Sheet is pushed from front to back across a perforating die, and this rail guides its left edge. Datum: the sheet's edge at the die's centre line, on the die's top face; x points towards the sheet, y to the back.

- Sheet is 1 or 2 mm thick and is lifted 2 mm over gauge pins while it moves. It must not jump out of the rail.
- It must enter easily from the front, and from the back when withdrawn.
- The flat die face runs from y −75 to 75. Two M6 button screws, heads 10.5 × 3.3, come down at x −15, y ±32.
- The rail must adjust 1.5 mm either way in x.
- A hardened plate closes over it each stroke. The pocket in that plate spans x −30.5 to 5.5, starts at y −70.5, is open to the back and leaves 7.5 mm of height. Its front corners are rounded to a 5 mm radius.
- The tool ends at y 120.
- Sheet edges are sharp and lightly oiled. 20 a year.

Sharp sheet edges rub along this rail, so it is 42CrMo4, milled, hardened to about 45 HRC and ground on its faces and guiding edge.

It is 7 mm high, which leaves 0.5 mm under the closing plate. A lip reaches 3 mm over the sheet with 4.5 mm below it. A 2 mm sheet lifted by 2 mm still passes with 0.5 mm to spare, but cannot climb out.

The rail is 180 mm long and runs 37 mm past the die face at the back, for a longer hold on the edge. Both ends flare by 3 mm over 12 mm, leaving 156 mm straight.

The screw holes are slots with 3 mm between end centres, which gives the 1.5 mm either way. Their counterbores are 3.5 mm deep, so the 3.3 mm heads stay below the top. Overall width is 31 mm; at full adjustment 1 mm still separates it from the pocket's side. Its square front corners miss the need: only 5 − √(4² + 2.5²) = 0.28 mm is left to the pocket's rounded ones, and the M6 screws have 0.3 mm of play all round in their 6.6 mm slots, so the closing plate can strike a corner. Both front corners must get a 2 mm chamfer, which the model does not have yet; that leaves 5 − √(4² + 0.5²) = 0.97 mm, or 0.67 mm with the play used up. Channel and flares are cut from below in one set-up.

The model, in FreeCAD:

```python
"""Left stock guide."""

import FreeCAD as App
import Part
from FreeCAD import Vector

GUIDE_W, GUIDE_T, GUIDE_FRONT, GUIDE_BACK = 28, 7, -68, 112
LIP_W, LIP_GAP, FLARE_W, FLARE_L = 3, 4.5, 3, 12
GUIDE_ADJUST = 1.5  # each rail moves so far either way
GUIDE_SCREW_X = 15
GUIDE_SCREW_Y = 32
GUIDE_CBORE_W = 11.5
GUIDE_CBORE_DEPTH = 3.5
SMALL_CLEAR = 6.6


def pairs(xs, y):
    """Places on both sides of the centre line."""
    return [(x, side * y) for x in xs for side in (-1, 1)]


def slot(x, y, z, length, width, depth):
    """Slot along x, from z up, with length between the end centres."""
    a, r = length / 2, width / 2
    edges = [
        Part.LineSegment(Vector(-a, -r, 0), Vector(a, -r, 0)).toShape(),
        Part.Arc(Vector(a, -r, 0), Vector(a + r, 0, 0), Vector(a, r, 0)).toShape(),
        Part.LineSegment(Vector(a, r, 0), Vector(-a, r, 0)).toShape(),
        Part.Arc(Vector(-a, r, 0), Vector(-a - r, 0, 0), Vector(-a, -r, 0)).toShape(),
    ]
    solid = Part.Face(Part.Wire(edges)).extrude(Vector(0, 0, depth))
    return solid.translated(Vector(x, y, z))


side = -1

guide = Part.makeBox(GUIDE_W + LIP_W, GUIDE_BACK - GUIDE_FRONT, GUIDE_T,
                     Vector(side * (GUIDE_W - LIP_W) / 2 - (GUIDE_W + LIP_W) / 2, GUIDE_FRONT, 0))

channel = [(-LIP_W, GUIDE_FRONT), (FLARE_W, GUIDE_FRONT), (0, GUIDE_FRONT + FLARE_L),
           (0, GUIDE_BACK - FLARE_L), (FLARE_W, GUIDE_BACK), (-LIP_W, GUIDE_BACK)]
points = [Vector(side * x, y, 0) for x, y in channel[::side]]
profile = Part.Face(Part.makePolygon(points + points[:1]))
guide = guide.cut(profile.extrude(Vector(0, 0, LIP_GAP)))

for width, depth in ((SMALL_CLEAR, GUIDE_T), (GUIDE_CBORE_W, GUIDE_CBORE_DEPTH)):
    for x, y in pairs([side * GUIDE_SCREW_X], GUIDE_SCREW_Y):
        guide = guide.cut(slot(x, y, GUIDE_T - depth, 2 * GUIDE_ADJUST, width, depth))

result = guide.removeSplitter()
Part.show(result)
```
